The rod between a seam probe and its replaceable tip is also the probe's fuse. When the probe is driven into a clamp, this rod must give way and nothing behind it. 200 a year, plus spares.

- Rear: held in a collet with a 5 mm bore by one set screw, 5 mm inside the collet's mouth.
- Front: takes a hardened tip with a 3 mm shank, 9 mm long, that has a small fillet at its root. The tip is changed by hand, without tools, using an M3 thumb screw.
- The tip's point stands 20 mm ahead of this part and 66 mm ahead of the collet's mouth.
- Normal side force at the point: 2 N.
- The lever behind yields from about 62 N at the point.
- A bent one is swapped on site.

A fuse should fail at a known place, so the 5 mm shank has a waist of 3.2 mm, 2.5 mm long, right at the collet's mouth. The moment is greatest there, and the stub left in the collet can still be drawn out once the set screw is loose.

The waist folds at 240 × 3.2³ / 6 / 66 = 20 N. As stainless 303 hardens while it bends, the force may climb to about 52 N, still under the lever's 62 N. First yield comes near 12 N, six times the working force. All this holds for annealed bar, and it must be ordered so: cold-drawn 303 can exceed 750 MPa, and from there the force passes the lever's 62 N before the waist gives way. The model below doesn't yet call for annealed bar.

The front swells to a chuck, 10 mm across and 12 mm long. That gives the thumb screw 3.4 mm of thread beside the 3.2 mm bore. The bore's mouth opens to 4.4 mm to clear the tip's fillet.

Both ends are turned from bar, the chuck first and the slender shank on a tailstock. For that the shank's rear end has a 1 mm centre hole with a 60° mouth: with a plain end the tailstock would have no seat, and the shank, 43 mm long and 5 mm thick, would bend away from the tool. The hole can stay. It is 2.3 mm deep, and the collet's set screw bears 4 mm from the end.

The part in build123d (millimetres):

```python
"""Stylus. The weakest link to the work: in a crash its waist folds at 20 N, 52 N when work-hardened; the lever's tail bears 62 N.

Its origin is the middle of the chuck's front face, 20 mm behind the tip's point; z runs toward the collet. COLLET_Z counts from the tip's point.
"""

from build123d import *

TIP_L = 20
TIP_SHANK = (3, 9)
CHUCK_D, CHUCK_L, CHUCK_BORE, CHUCK_MOUTH, CHUCK_SCREW_Z, STYLUS_D, STYLUS_L = 10, 12, 3.2, 4.4, 5, 5, 55
WAIST_D, WAIST_L, STYLUS_LEAD = 3.2, 2.5, 2  # where the stylus folds in a crash, and its shank's lead-in
CENTRE_D, CENTRE_MOUTH, CENTRE_DEPTH = 1, 2.12, 2.3  # the centre hole for the tailstock
COLLET_Z = 66
HIGH = (Align.CENTER, Align.CENTER, Align.MAX)
MX = (-1, 0, 0)
MZ = (0, 0, -1)


def facing(way, *points):
    """Places at the points, each with its z along way: out of a hole's mouth, or toward a screw's head."""
    return [Plane(origin=p, z_dir=way).location for p in points]


def hole(d, depth):
    Cylinder(d / 2, depth, align=HIGH, mode=Mode.SUBTRACT)


def sink(d, bore):
    """A 90 degree countersink."""
    Cone(bore / 2, d / 2, (d - bore) / 2, align=HIGH, mode=Mode.SUBTRACT)


def drawn(points, plane=Plane.XZ):
    """A sketch through corner points; on the XZ plane they are radius and height of a turned section."""
    with BuildSketch(plane) as sketch:
        with BuildLine():
            Polyline(*points, close=True)
        make_face()
    return sketch.sketch


WAIST_Z = (COLLET_Z - TIP_L - WAIST_L, COLLET_Z - TIP_L)

r, chuck = (STYLUS_D - 0.04) / 2, CHUCK_D / 2
waist = [(r, WAIST_Z[0]), (WAIST_D / 2, WAIST_Z[0]), (WAIST_D / 2, WAIST_Z[1]), (r, WAIST_Z[1])]
with BuildPart() as stylus:
    revolve(drawn([(0, 0), (chuck - 1, 0), (chuck, 1), (chuck, CHUCK_L - 1), (chuck - 1, CHUCK_L), (r, CHUCK_L), *waist, (r, STYLUS_L - STYLUS_LEAD), (r - 0.4, STYLUS_L), (0, STYLUS_L)]), Axis.Z)
    with Locations(*facing(MZ, (0, 0))):
        hole(CHUCK_BORE, TIP_SHANK[1] + 0.5)
        sink(CHUCK_MOUTH, CHUCK_BORE)
    with Locations(*facing(MX, (-chuck, 0, CHUCK_SCREW_Z))):
        hole(3, chuck)
    with Locations((0, 0, STYLUS_L)):
        hole(CENTRE_D, CENTRE_DEPTH)
        Cone(CENTRE_D / 2, CENTRE_MOUTH / 2, (CENTRE_MOUTH - CENTRE_D) / 2 * 3 ** 0.5, align=HIGH, mode=Mode.SUBTRACT)  # 60 degrees, as the tailstock's centre

result = stylus.part
```
